The side beams of a heavy transfer cart are welded boxes. Inside them, cross plates must hold the two walls in shape and pass the cross beams' loads from the inner wall to the outer one.

- The walls' inner faces are 325 mm apart. The height from bottom flange to deck is 570 mm.
- Fillet welds of up to 10 mm leg run along all four inner corners of the box.
- Worst case: a cross beam brings 38 kN to the inner wall, and half of that must reach the outer wall.
- The cart's mass is limited, and ten of these go into each.
- Six of the ten are shut in after welding, and nobody touches them. The other four stand at the open ends of the boxes, facing the casters and the drive wheels, where a mechanic's hand can reach them.
- 600 a year.

Half of 38 kN, or 19 kN, has to cross from wall to wall. A full plate would hardly notice, so the middle can go. I cut an upright slot of 370 x 130 mm with round ends, which saves about 3.5 kg a piece, or 35 kg a cart.

That leaves a bridge 100 mm deep above the slot and another below. Each carries 9.5 kN over 130 mm. With both ends held, the moment is 9.5 × 65 = 620 N m, and 10 mm of plate gives 16.7 cm³: 37 MPa. S235 is ample.

The outline fills the box at 325 x 570 mm, and the two upright edges are welded to the walls. The corners are snipped by 15 mm to clear the long welds. Everything is one laser cut, and the outer edges are left as cut. For the slot, that would do on the six plates inside the beams, but on the four at the ends a hand would meet sharp edges. So the slot has its edges broken by 0.5 mm on both faces before the plate is welded in. All ten plates get this: six of them don't need it, but they stay one part, and no sharp one can end up at an open end.

The part in CadQuery (millimetres):

```python
"""Diaphragm."""

import cadquery as cq

DECK_TOP = 790
PLATE = 10
UNDER = DECK_TOP - PLATE
SKIRT_X = 865
WEB_X = 520  # inner face of the inner web
BOX_BEAM_W = SKIRT_X - WEB_X - 2 * PLATE
FLANGE_Z = 200
SNIP = 15  # corner cut that clears a fillet weld
EDGE_BREAK = 0.5  # ground off the slot's edges, which a hand can reach on the end plates
low = FLANGE_Z + PLATE

rib = (
    cq.Workplane("XY", origin=(0, (low + UNDER) / 2, 0))
    .box(BOX_BEAM_W, UNDER - low, PLATE, centered=(True, True, False))
    .edges("|Z")
    .chamfer(SNIP)
    .faces(">Z")
    .workplane(origin=(0, (low + UNDER) / 2, 0))
    .slot2D(UNDER - low - 200, 130, angle=90)
    .cutThruAll()
)
slot_zone = cq.selectors.BoxSelector((-100, low + 50, -1), (100, UNDER - 50, PLATE + 1))
rib = rib.faces("|Z").edges(slot_zone).chamfer(EDGE_BREAK)

result = rib
```
